Design the lid of a robot's battery box. It must seal the box, press a foam pad on to the pack, and carry the power electronics inside a closed hull.

From the box's centre, in mm: the rim is 492 x 530 outside and 444 x 482 inside, with M6 threads at x ±236, y ±85 and ±255, and at x 0, y ±255. The pack's 30 mm poles rise at (198, 60) and (198, -135). Their sealing grommets need 40 mm holes in a wall of 4 to 5 mm.

Units to carry, by foot spacing, all on M5: fuse 96, contactor 76, converter 124, radio 92, busbar 136. The control board stands on six M3 standoffs, 95 apart in three columns and 110 between rows. Together they weigh under 3 kg.

The box's vents open at 30 mbar. Nuts under the lid can't be reached. Yearly need: 200.

With no access from below, every unit must screw into the lid itself. That asks for the thickest plate that the grommets accept: 5 mm, which gives six turns of M5 thread. S235 is laser-cut, tapped and painted.

Pressure hardly matters. At 30 mbar the plate over the 444 mm opening sees about 0.3 × 0.003 × 444² / 5² = 7 MPa, and the ten screws share some 640 N.

The lid matches the rim at 492 x 530, with 10 mm corners and 6.6 mm holes for the M6 screws. It is laid on sealant, and threadlocker closes the tapped holes.

The layout keeps heavy cables short. Fuse, contactor and busbar stand on the right near the two poles, at (205, 190), (150, -20) and (100, -135). The converter takes the middle, with the control board ahead of it at (5, 175). The radio sits at the left front, away from the power cables.

CAD program (OpenSCAD, mm):

```openscad
// Battery lid.

$fn = 96;

BOX_HALF = 226;
BOX_L = 490;
RIM_W = 20;
LID_T = 5;
LID_SCREWS = concat([for (x = [-236, 236]) for (y = [-255, -85, 85, 255]) [x, y]], [[0, -255], [0, 255]]);
GROMMET_HOLE = 40;
POLES = [[198, 60], [198, -135]];  // plus and minus: places on the battery lid
FUSE_AT = [205, 190];
CONTACTOR_AT = [150, -20];
CONVERTER_AT = [10, 40];
RADIO_AT = [-172, 190];
BOARD_AT = [5, 175];
FUSE_FEET = [[0, -48], [0, 48]];
CONTACTOR_FEET = [[-38, 0], [38, 0]];
CONVERTER_FEET = [[-62, 0], [62, 0]];
RADIO_FEET = [[-46, 0], [46, 0]];
BUSBAR_AT = [100, -135];
BUSBAR_FEET = [[0, -68], [0, 68]];
BOARD_HOLES = [for (x = [-95, 0, 95]) for (y = [-55, 55]) [x, y]];

UNITS = [
    [FUSE_AT, FUSE_FEET],
    [CONTACTOR_AT, CONTACTOR_FEET],
    [CONVERTER_AT, CONVERTER_FEET],
    [RADIO_AT, RADIO_FEET],
    [BUSBAR_AT, BUSBAR_FEET]
];
UNIT_FEET = [for (unit = UNITS) for (foot = unit[1]) unit[0] + foot];

module plate(length, width, radius) {
    offset(r = radius)
        square([length - 2 * radius, width - 2 * radius], center = true);
}

module holes(d, places) {
    for (place = places)
        translate(place) circle(d = d);
}

linear_extrude(LID_T)
    difference() {
        plate(2 * (BOX_HALF + RIM_W), BOX_L + 2 * RIM_W, 10);
        holes(6.6, LID_SCREWS);
        holes(GROMMET_HOLE, POLES);
        holes(5, UNIT_FEET);
        translate(BOARD_AT) holes(3, BOARD_HOLES);
    }
```
